This gear drives the 2 mm plain steel rear axle of a toy car, 15 mm above the ground, with up to 2.5 mN m. Along the axle from one side wall's inner face, the gear's middle belongs at 19.5 mm, inside a floor slot 5 mm wide and 25 mm long whose underside is 3 mm above the axle; the axle itself drifts 0.5 mm each way, and nothing else on it fixes the gear's place. It meshes with a 12-tooth pinion of module 0.5 and 20°, shifted by +0.25 and thinned by 0.05 mm, at 14 mm centres; a child presses it on without a gauge, 20,000 times a year.

Centres of 14 mm and a 12-tooth pinion call for 44 teeth, shifted by -0.25 to suit. The tip diameter is 22.75 mm, which clears the ground by 3.6 mm. The teeth are thinned by 0.15 mm, so the pair has 0.2 mm of backlash.

A child can't measure 19.5 mm along a wire, so the hub does it. Gear and hub together are 20 mm long; with the hub by the wall and 0.5 mm free, the 2 mm wide gear stands in the middle of its slot.

Only the first 5 mm of the bore grips, with three crush ribs at 1.9 mm. The rest opens from 2.2 mm with half a degree of draft and clears the axle, which keeps the push low. The hub is 4.8 mm across at the gear and keeps about 1 mm of wall at its far end.

The tooth force is 2.5 / 11 = 0.23 N, so moulded polypropylene is enough. A 0.5 mm fillet joins hub and gear.

CAD program (CadQuery, mm):

```python
"""Axle gear. Its toothed end lies on z = 0, and the hub runs along +z toward the side wall, whose inner face is at z = 20.5.

The Y values below count from midway between the side walls, positive away from that wall.
"""

from math import acos, cos, hypot, pi, radians, sin, tan
import cadquery as cq

INNER = 20.5  # half the room between the side plates
END_FLOAT = 1  # left between the hubs and the side plates when both wheels bottom on their axle
BORE, RIB_BORE, RIBS, RIB_W = 2.1, 1.9, 3, 0.25  # wheels and gears grip their shafts with thin ribs, which crush under a hand's push
GRIP = 5  # length of the ribs in a wheel and in the axle gear: some 35 N to push on, 35 N mm to slip
SLEEVE_BORE, SLEEVE_DRAFT = 2.2, 0.5  # the rest of a long hub clears the axle; degrees
LEAD_IN = 0.3  # chamfer of each bore
MODULE, PRESSURE_ANGLE, DEDENDUM, ROOT_FILLET = 0.5, 20, 1.5, 0.15
GEAR_TEETH = 44
SHIFT = 0.25
GEAR_THINNING = 0.15
PINION_L = 8  # long, so the mesh survives the axle's end float
GEAR_W, GEAR_HUB_D, GEAR_HUB_FILLET = 2, 4.8, 0.5
MOTOR_Y = 5.5  # its front face
MOTOR_SHAFT = 10.5
PINION_Y = MOTOR_Y - MOTOR_SHAFT  # flush with the shaft's end
GEAR_Y = PINION_Y + PINION_L / 2
GEAR_HUB_L = GEAR_Y + GEAR_W / 2 + INNER - END_FLOAT / 2  # the hub stops on the side plate, and so sets the gear in its slot


def ribbed_bore(length):
    """A bore with crush ribs for the 2 mm shaft, and a lead-in at z = 0."""
    ribs = cq.Workplane("XY").polarArray(BORE / 2, 0, 360, RIBS).rect(RIB_W, RIB_W).extrude(length)
    core = (
        cq.Workplane("XZ")
        .polyline([(0, 0), (RIB_BORE / 2 + LEAD_IN, 0), (RIB_BORE / 2, LEAD_IN), (RIB_BORE / 2, length), (0, length)])
        .close()
        .revolve(360, (0, 0, 0), (0, 1, 0))
    )
    return cq.Workplane("XY").circle(BORE / 2).extrude(length).cut(ribs).union(core)


def toothed_disc(teeth, shift, thinning, width):
    """Involute teeth, the first on +x."""
    alpha, pitch_r = radians(PRESSURE_ANGLE), MODULE * teeth / 2
    base_r, tip_r, root_r = pitch_r * cos(alpha), pitch_r + MODULE * (1 + shift), pitch_r - MODULE * (DEDENDUM - shift)
    thickness = MODULE * (pi / 2 + 2 * shift * tan(alpha)) - thinning
    mid_r = (base_r + tip_r) / 2

    def flank(r, side, tooth):
        roll = acos(min(base_r / r, 1))
        angle = 2 * pi * tooth / teeth + side * (thickness / (2 * pitch_r) + tan(alpha) - alpha - tan(roll) + roll)
        return r * cos(angle), r * sin(angle)

    outline = cq.Workplane("XY").moveTo(*flank(root_r, -1, 0))
    for k in range(teeth):
        outline = (
            outline.lineTo(*flank(base_r, -1, k))
            .threePointArc(flank(mid_r, -1, k), flank(tip_r, -1, k))
            .lineTo(*flank(tip_r, 1, k))
            .threePointArc(flank(mid_r, 1, k), flank(base_r, 1, k))
            .lineTo(*flank(root_r, 1, k))
            .lineTo(*flank(root_r, -1, k + 1))
        )
    return (
        outline.close()
        .extrude(width)
        .edges("|Z")
        .filter(lambda e: hypot(e.Center().x, e.Center().y) < root_r + 0.01)
        .fillet(ROOT_FILLET)
    )


hub = (
    cq.Workplane("XY", origin=(0, 0, GEAR_W))
    .circle(GEAR_HUB_D / 2)
    .extrude(GEAR_HUB_L - GEAR_W, taper=SLEEVE_DRAFT)
)
sleeve = (
    cq.Workplane("XY", origin=(0, 0, GRIP))
    .circle(SLEEVE_BORE / 2)
    .extrude(GEAR_HUB_L - GRIP, taper=-SLEEVE_DRAFT)
)

result = (
    toothed_disc(GEAR_TEETH, -SHIFT, GEAR_THINNING, GEAR_W)
    .union(hub)
    .edges(cq.selectors.NearestToPointSelector((0, 0, GEAR_W)))
    .fillet(GEAR_HUB_FILLET)
    .cut(ribbed_bore(GRIP))
    .cut(sleeve)
)
```
